- First gear on a tiny DC motor, 25,000 rpm, driving a crown gear at right angles.
- Motor shaft: 0.8 mm, with straight knurls of 0.4 mm pitch that measure 1.0 mm across, standing 3.8 mm out of the motor's face, which is the datum. A nose round the shaft is 0.5 mm high.
- Crown gear: 24 teeth, module 0.3, for a 3:1 reduction. Its teeth lie 2.4 to 3.0 mm from the datum. Their tips are 0.97 mm and their roots 1.7 mm from the motor's axis.
- The crown's centre begins 4.0 mm from the datum and must stay clear.
- Torque 0.085 mN m running, 0.35 mN m at stall.
- Greased; 6,000 a year, fitted with a hand press.

A 3:1 step into 24 teeth leaves eight here. So few would be undercut, so the profile is shifted outward by 0.4 of the module. The tip radius of 1.56 mm stays 0.14 mm off the crown's roots, and the 0.9 mm root radius clears its tips by 0.07 mm.

The load is small: 0.35 / 1.2 = 0.29 N on a tooth at stall. What limits the piece is the wall of about 0.5 mm between root and bore, so it is moulded in nylon, which fills it and stands the press fit.

The bore is 0.78 mm and goes right through, with a lead-in. The pinion is pressed on until the shaft's end is flush, which puts its 2.4 mm of length at 1.4 to 3.8 mm from the motor. That covers the crown's teeth with room at both ends and stays off the motor's nose.

CAD program (build123d, mm):

```python
"""Motor pinion. It is pressed on until the shaft's end meets the anvil.

z = 0 is the end toward the motor, with the bore's lead-in, 1.4 mm from the motor's face; z points away from the motor.
"""

import math
from build123d import *

LEAD_IN = 0.3
ROOT_R = 0.3  # inside corners of mouldings
KNURL_GRIP = 0.02  # the bore's undersize on the 0.8 mm shaft; the knurls, 1.0 mm across, bite 0.22 mm
MODULE, PRESSURE_ANGLE, SHIFT, BACKLASH = 0.3, 20, 0.4, 0.07
MOTOR_TEETH = 8
MOTOR_TIP_R = 1.56
MOTOR_ROOT_R = 0.9
MOTOR_SHAFT_D = 0.8
MOTOR_PINION_L = 2.4


def turned(points, mode=Mode.ADD, roots=()):
    """An outline of (r, z) points, revolved about z; its corners at the heights in roots are rounded."""
    with BuildSketch(Plane.XZ) as outline:
        Polygon(*points, align=None)
        if roots:
            fillet([v for v in outline.vertices() if any(math.isclose(v.Y, z) for z in roots)], ROOT_R)
    revolve(outline.sketch, Axis.Z, mode=mode)


def polar(r, angle):
    return (r * math.cos(angle), r * math.sin(angle))


def teeth_outline(teeth, shift, tip_r, root_r, first):
    """Involute teeth with round roots and radial feet, or parallel ones if shift is negative; one stands first degrees from +x."""
    pressure = math.radians(PRESSURE_ANGLE)
    base_r = MODULE * teeth / 2 * math.cos(pressure)
    thick = MODULE * (math.pi / 2 + 2 * shift * math.tan(pressure)) - BACKLASH / 2

    def flank(r, middle, side):
        roll = math.acos(min(base_r / r, 1))
        half = thick / (MODULE * teeth) + math.tan(pressure) - pressure - math.tan(roll) + roll
        return polar(r, middle + side * half * (max(base_r / r, 1) if shift < 0 else 1))

    step, foot_r = 2 * math.pi / teeth, root_r + 0.35 * MODULE
    with BuildSketch() as outline:
        with BuildLine():
            for k in range(teeth):
                middle = math.radians(first) + k * step
                for side in (-1, 1):
                    Line(flank(foot_r, middle, side), flank(base_r, middle, side))
                    ThreePointArc(*[flank(r, middle, side) for r in (base_r, 0.6 * base_r + 0.4 * tip_r, tip_r)])
                ThreePointArc(flank(tip_r, middle, -1), polar(tip_r, middle), flank(tip_r, middle, 1))
                ThreePointArc(flank(foot_r, middle, 1), polar(root_r, middle + step / 2), flank(foot_r, middle + step, -1))
        make_face()
    return outline.sketch


def bore(d, length, start=0.0, lead=LEAD_IN):
    """A bore along z, with its lead-in at start."""
    turned([(0, start), (d / 2 + lead / 3, start), (d / 2, start + lead), (d / 2, start + length), (0, start + length)], Mode.SUBTRACT)


with BuildPart() as pinion:
    extrude(teeth_outline(MOTOR_TEETH, SHIFT, MOTOR_TIP_R, MOTOR_ROOT_R, 180 / MOTOR_TEETH), MOTOR_PINION_L)
    bore(MOTOR_SHAFT_D - KNURL_GRIP, MOTOR_PINION_L)

result = pinion.part
```
